- Clamps one end of a pack of prismatic cells, and ties the pack to its floor.
- Datum: middle of the lower edge, on the face toward the cells; in mm.
- Cells: two rows, each 220 wide and 110 high, centred at x = ±115, behind a 1 mm insulator.
- Six M6 tie rods at x = 0 and ±230, heights 24 and 88.
- Clamping force: 3 kN new, 10 kN once the cells have swollen; it acts mainly at the rows' middles.
- M6 bolts from the floor at x = ±93, and from hold-down bars above, 112 up, at x = ±150. All lie 8 behind the datum face and need threads here.
- Room behind the datum face, tie nuts included: 36 at the pack's rear end, 29 at its front end, where the same plate is used. There the nuts of two cable glands leave only 16.5 in the lowest 5, at x = ±30 to ±60.
- Dry; 600 a year.

The plate is a wide beam in bending, so its metal belongs in two faces held apart. A hollow 6063-T6 extrusion does that and needs only sawing to 478 mm and drilling.

It is 16 mm thick and 112 high, with 2 mm outer walls and 1.5 mm webs. With 5 kN at the middle of a row, between rods 230 mm apart, the moment is at most 5,000 x 230 / 4 = 288 N m. The section modulus is about 2,970 mm³, so the stress is 97 MPa in the swollen state and 29 when new.

Webs stand 5.5 mm above and below each rod's line, so the tie nuts press on supported wall. One more web stands at mid-height.

The upper and lower walls have 9 mm holes for M6 rivet nuts, since 2 mm of aluminium is too thin for a thread. The hollow section leaves room for the nuts' bodies. With 16 mm used, 13 remain at the front end for washers, nuts and rod ends, which take 10. The gland nuts clear the plate by only 0.5.

The part in FreeCAD (millimetres):

```python
"""End plate. Clamps the cells. y = 0 is the face toward the cells, which lie at +y."""

import FreeCAD as App
import Part
from FreeCAD import Vector

SIDES = (1, -1)  # right (+x) first, then left
UP = Vector(0, 0, 1)
DOWN = Vector(0, 0, -1)
AFT = Vector(0, 1, 0)
CLEAR = {3: 3.4, 4: 4.5, 5: 5.5, 6: 6.6, 8: 9}  # clearance holes
RUNNER_X = 93
RIVET_NUT_HOLE = 9
END_W = 478
END_T = 16
END_H = 112
END_WALL = 2
END_WEB = 1.5
ROD_XS = (-230, 0, 230)
ROD_HEIGHTS = (24, 88)
ROD_WEBS = 11
HOLD_X = 150


def end_plate_section():
    """Outline and chambers of the extrusion, as (y, z) corners. A web stands on each side of a tie rod, and one in the middle."""
    webs = sorted([END_H / 2, *(height + i * ROD_WEBS / 2 for height in ROD_HEIGHTS for i in SIDES)])
    lows, highs = [END_WALL, *(z + END_WEB / 2 for z in webs)], [*(z - END_WEB / 2 for z in webs), END_H - END_WALL]
    return [[(y0, z0), (y1, z0), (y1, z1), (y0, z1)] for y0, y1, z0, z1 in [(-END_T, 0, 0, END_H), *((END_WALL - END_T, -END_WALL, *zs) for zs in zip(lows, highs))]]


def extrusion(corners):
    """The full-width bar with these (y, z) corners."""
    points = [Vector(-END_W / 2, y, z) for y, z in corners]
    return Part.Face(Part.makePolygon(points + points[:1])).extrude(Vector(END_W, 0, 0))


outline, *chambers = end_plate_section()
plate = extrusion(outline).cut([extrusion(chamber) for chamber in chambers])

holes = [Part.makeCylinder(CLEAR[6] / 2, END_T, Vector(x, -END_T, z), AFT) for x in ROD_XS for z in ROD_HEIGHTS]
holes += [
    Part.makeCylinder(RIVET_NUT_HOLE / 2, 2 * END_WALL, Vector(i * x, -END_T / 2, z), way)
    for x, z, way in ((RUNNER_X, 0, UP), (HOLD_X, END_H, DOWN))
    for i in SIDES
]
plate = plate.cut(holes)

result = plate.removeSplitter()
Part.show(result)
```
